- Encloses the drive on a fan motor's rear face and holds a separate wiring space. 4,000 a year.
- Datum: fan axis on that face; x left seen from behind, y down, z rearward.
- Motor: six M5 threads on a 224 mm circle, the first on the x axis. The 3 mm foam gasket is squeezed to 2 mm.
- Drive board: radius 98 mm, cut off at y = 76, rear side at z = 13.6. Leave 45 mm behind it where y < 5, elsewhere 14 mm.
- Wiring space: terminal block on two M3 screws (x 36 and 48, y 42); control board on four (x -75 and -28, y 17.5 and 42); M4 earth screw; four leads from the drive.
- Three M20 x 1.5 glands face down, 27 mm outside, 24 mm hexagon.
- Cover: four M4 screws at (±95, 13) and (±58.5, 76).
- A ring of 244 mm bore slides over the housing from behind, glands fitted.
- Mains and signals apart; drive never exposed; IP55.

The wiring space is a box sunk 31 mm into the housing. Its 3 mm floor keeps the drive shut off when the cover is open, and four 6 mm holes take the leads in grommets. Under the floor 14.4 mm stays free behind the board; beside the box it is 45.4 mm.

Die-cast A380 gives walls, floor and screw bosses in one piece with at least 1.5° of draft, and the earth wire can end on the metal itself. Threads are tapped afterwards.

The glands sit on a flat about 84 mm below the axis. On the full 105 mm radius the middle one would reach about 131 mm, and the ring allows 122. On the flat all three stay within about 120 mm. At 38 mm pitch, at least 10 mm remains between hexagons. The wall there is 5.8 mm, nearly four turns of thread.

A dividing wall at x = 20.5 separates the mains gland from the two signal glands. Stops 2 mm high round the M5 screws meet the motor's face and set the gasket's squeeze.

CAD program (CadQuery, mm):

```python
"""Electronics housing. Here z = 0 is the flange's front side, 2 mm behind the motor's face."""

from math import cos, radians, sin, sqrt, tan
import cadquery as cq

PLATE = 500
CLEAR = {3: 3.4, 4: 4.5, 5: 5.5, 6: 6.6, 8: 9}  # ISO 273 clearance holes
DRAFT = 1.5
ROOT = 1
HOUSING_R, HOUSING_FLAT, HOUSING_H, WALL, GLAND_WALL = 105, 85, 60, 3, 4.5
RIM_R, RIM_FLAT, RIM_T, HOUSING_SCREW_R = 120, 113, 4, 112
GASKET_GAP = 2
STOP_D = {4: 7.5, 5: 9.5}
BOX_Y = 4
BOX_FLOOR = 29
BOX_RIM = 5
DIVIDER_X = 20.5
LID_SCREWS, LID_BOSS_R = [(side * x, y) for side in (-1, 1) for x, y in ((95, 13), (58.5, 76))], 7
GLAND_PITCH, GLAND_Z = 38, 44  # M20 x 1.5 entries to EN 62444
CONTROL_SCREWS = [(-75, 42), (-28, 42), (-75, 17.5), (-28, 17.5)]
TERMINAL_AT = (42, 42)
POLE_PITCH = 12
POLE_XS = [TERMINAL_AT[0] + k * POLE_PITCH for k in (-1, 0, 1)]
TERMINAL_SCREWS = [(x + POLE_PITCH / 2, TERMINAL_AT[1]) for x in POLE_XS[:2]]
FEEDS, FEED_D = [(x, 17) for x in (*POLE_XS, 11)], 6  # three phases and the control lead pass the box's floor
EARTH_AT, EARTH_H, BOSS_H = (72, 40), 13, 8


def circle_of(radius, count):
    angles = [radians(360 * k / count) for k in range(count)]
    return [(radius * cos(a), radius * sin(a)) for a in angles]


HOUSING_SCREWS = circle_of(HOUSING_SCREW_R, 6)
BOX_BOSSES = [(CONTROL_SCREWS + TERMINAL_SCREWS, 3, BOSS_H, 7), ([EARTH_AT], 4, EARTH_H, 10)]  # places, thread, height, depth
GLAND_SEATS = cq.Plane(
    origin=(0, HOUSING_FLAT - GLAND_Z * sin(radians(DRAFT)), GLAND_Z * cos(radians(DRAFT))),
    xDir=(1, 0, 0),
    normal=(0, cos(radians(DRAFT)), sin(radians(DRAFT))),
)


def cones(places, z, bottom_r, top_r, height):
    """Upright cones standing on z."""
    cone = cq.Solid.makeCone(bottom_r, top_r, height)
    return (
        cq.Workplane("XY", origin=(0, 0, z))
        .pushPoints(places)
        .eachpoint(lambda loc: cone.moved(loc), True)
    )


def tapped(places, z, d, depth):
    """Blind threads, down from z."""
    return cq.Workplane("XY", origin=(0, 0, z)).pushPoints(places).circle(d / 2).extrude(-depth)


def clipped(radius, flat, corner=0):
    """A circle with a flat at the bottom."""
    x = sqrt((radius - corner) ** 2 - (flat - corner) ** 2)
    scale = radius / (radius - corner)
    rim_x, rim_y = x * scale, (flat - corner) * scale
    face = cq.Workplane("XY").moveTo(x, flat).lineTo(-x, flat)
    if corner:
        face = face.tangentArcPoint((-rim_x, rim_y), relative=False)
    face = face.threePointArc((0, -radius), (rim_x, rim_y))
    if corner:
        face = face.tangentArcPoint((x, flat), relative=False)
    return face.close()


def cored(places, z, d, t):
    """Tapered clearance holes through a cast flange."""
    return cones(places, z, d / 2, d / 2 + 0.2, t)


def box_mouth(divider):
    """The terminal box takes the housing's lower segment, so its cover fits one way only."""
    lean = HOUSING_H * tan(radians(DRAFT)) + BOX_RIM
    r, flat = HOUSING_R - lean, HOUSING_FLAT - lean
    return (
        cq.Sketch()
        .circle(r)
        .push([(0, flat + r), (0, BOX_Y + BOX_RIM - r)])
        .rect(2 * r, 2 * r, mode="s")
        .reset()
        .push(LID_SCREWS)
        .circle(LID_BOSS_R, mode="s")
        .reset()
        .push([(DIVIDER_X, 0)])
        .rect(divider, PLATE, mode="s")
        .reset()
    )


def housing_room():
    """Full height for the tall parts, low under the terminal box."""
    y, z = BOX_Y + BOX_RIM - WALL, BOX_FLOOR - WALL
    foot = y + (HOUSING_H - z) * tan(radians(DRAFT))
    step = (
        cq.Workplane("YZ")
        .polyline([(y, HOUSING_H), (foot, z), (RIM_R, z), (RIM_R, HOUSING_H)])
        .close()
        .extrude(RIM_R, both=True)
        .edges(cq.selectors.NearestToPointSelector((0, foot, z)))
        .fillet(WALL + ROOT)
    )
    return (
        clipped(HOUSING_R - WALL, HOUSING_FLAT - GLAND_WALL, 12)
        .extrude(HOUSING_H - WALL, taper=DRAFT)
        .cut(step)
        .faces(">Z")
        .edges()
        .fillet(1.5)
        .union(cones(LID_SCREWS, z - 1, 3.8, 3.1, 19))  # cores out the screws' corners
    )


def terminal_box():
    box = (
        cq.Workplane("XY", origin=(0, 0, HOUSING_H))
        .placeSketch(box_mouth(2.5))
        .extrude(-1)
        .faces(">Z")
        .wires()
        .toPending()
        .offset2D(-3)
        .offset2D(3)
        .extrude(BOX_FLOOR - HOUSING_H, combine=False, taper=DRAFT)
    )
    for places, d, height, _ in BOX_BOSSES:
        box = box.cut(cones(places, BOX_FLOOR, 1.2 * d + height * tan(radians(2 * DRAFT)), 1.2 * d, height))
    return box.faces("<Z").edges().fillet(ROOT)


def housing_casting():
    reach = HOUSING_R + 1
    part = (
        clipped(HOUSING_R, HOUSING_FLAT, 15)
        .extrude(HOUSING_H, taper=DRAFT)
        .faces(">Z")
        .edges()
        .fillet(ROOT)
        .union(clipped(RIM_R, RIM_FLAT).extrude(RIM_T, taper=DRAFT))
    )
    # The edges where the walls rise from the rim
    part = part.edges(
        cq.selectors.BoxSelector(
            (-reach, -reach, RIM_T - 0.1), (reach, reach, RIM_T + 0.1), boundingbox=True
        )
    ).fillet(ROOT)
    part = part.cut(housing_room()).cut(terminal_box())
    part = part.cut(cored(FEEDS, BOX_FLOOR - WALL, FEED_D, WALL))
    part = part.cut(cored(HOUSING_SCREWS, 0, CLEAR[5], RIM_T))
    # Pads under the flange: the screws clamp metal, and the gasket keeps its squeeze.
    stop_r, clear_r = STOP_D[5] / 2, CLEAR[5] / 2
    return part.union(cones(HOUSING_SCREWS, -GASKET_GAP, stop_r - 0.15, stop_r, GASKET_GAP)).cut(
        cones(HOUSING_SCREWS, -GASKET_GAP, clear_r + 0.15, clear_r, GASKET_GAP)
    )


part = housing_casting().cut(tapped(LID_SCREWS, HOUSING_H, 4, 9))
for places, d, height, depth in BOX_BOSSES:
    part = part.cut(tapped(places, BOX_FLOOR + height, d, depth))
glands = (
    cq.Workplane(GLAND_SEATS)
    .pushPoints([(x, 0) for x in (GLAND_PITCH, 0, -GLAND_PITCH)])
    .circle(10)
    .extrude(3 * BOX_RIM / 2, both=True)
)

result = part.cut(glands)
```
